Over the rear of a wafer-frame rack goes a removable roof that keeps fingers off the top wafer. Positions are from the rack's front (x) and centreline (y).
- Ahead of it, a cross member ends at x 249. The rack ends at x 390, and the roof should reach that far.
- Side walls: inner faces at y ±181. Each has a groove 3.4 mm high with its floor at y ±189, closed just behind x 385.
- One set screw a side presses down at x 352, y ±186.
- It slides in sideways before the second wall is fitted.
- Water used for rinsing must run through, but no opening may exceed 12 mm.
- Temperature 15 to 60 °C; wiped with isopropanol.
- Quantity: 600 a year.

A flat blank does the whole job, so it is laser-cut from 3 mm 5052-H32 sheet, deburred and anodised. At that thickness it slides in the 3.4 mm groove, and the set screws take out the last 0.4 mm.

The sides reach y ±188.5, leaving 0.5 mm to the groove floors. They stop at x 385, where the grooves close, so the sheet cannot slide out rearward. Behind that a narrower strip, 361 mm wide, runs between the walls to the back of the rack. The front edge stands 0.5 mm clear of the cross member.

Forty-two holes of 10 mm, in four staggered rows, drain rinse water while staying under the 12 mm limit. The corners have a 1.5 mm radius, so none is left sharp for gloves.

CAD program (FreeCAD, mm):

```python
"""Rear cover. Origin under the middle of its front edge, 249.5 behind the rack's front."""

import FreeCAD as App
import Part
from FreeCAD import Vector

LENGTH = 390
WIDTH = 386
PLATE_T = 12
MID_X = LENGTH / 2
SPAN = WIDTH - 2 * PLATE_T
BRIDGE_W = 108
COVER_T, COVER_GAP, COVER_R = 3, 0.5, 1.5
VENT_D, VENT_PITCH, ROW_PITCH = 10, 29.3, 25.4
REAR_ROW_X = 274.5
REAR_VENTS = (11, 10, 11, 10)
GROOVE_DEPTH = 8
GROOVE_END = 385
COVER_Y = SPAN / 2 + GROOVE_DEPTH - COVER_GAP
REAR_START = MID_X + BRIDGE_W / 2 + COVER_GAP


def vents(first_x, counts):
    """Staggered rows of holes, each centred across the rack."""
    return [(first_x + row * ROW_PITCH, (i - (count - 1) / 2) * VENT_PITCH) for row, count in enumerate(counts) for i in range(count)]


tongue, between = GROOVE_END - REAR_START, SPAN / 2 - COVER_GAP
half = [(0, COVER_Y), (tongue, COVER_Y), (tongue, between), (LENGTH - REAR_START, between)]
points = [Vector(x, -y, 0) for x, y in half] + [Vector(x, y, 0) for x, y in reversed(half)]
blank = Part.Face(Part.makePolygon(points + points[:1]))
cover = blank.extrude(Vector(0, 0, COVER_T))

corners = [e for e in cover.Edges if e.BoundBox.ZLength > COVER_T / 2]
cover = cover.makeFillet(COVER_R, corners)

holes = [Part.makeCylinder(VENT_D / 2, COVER_T + 2, Vector(x, y, -1)) for x, y in vents(REAR_ROW_X - REAR_START, REAR_VENTS)]
cover = cover.cut(holes)

result = cover
Part.show(result)
```
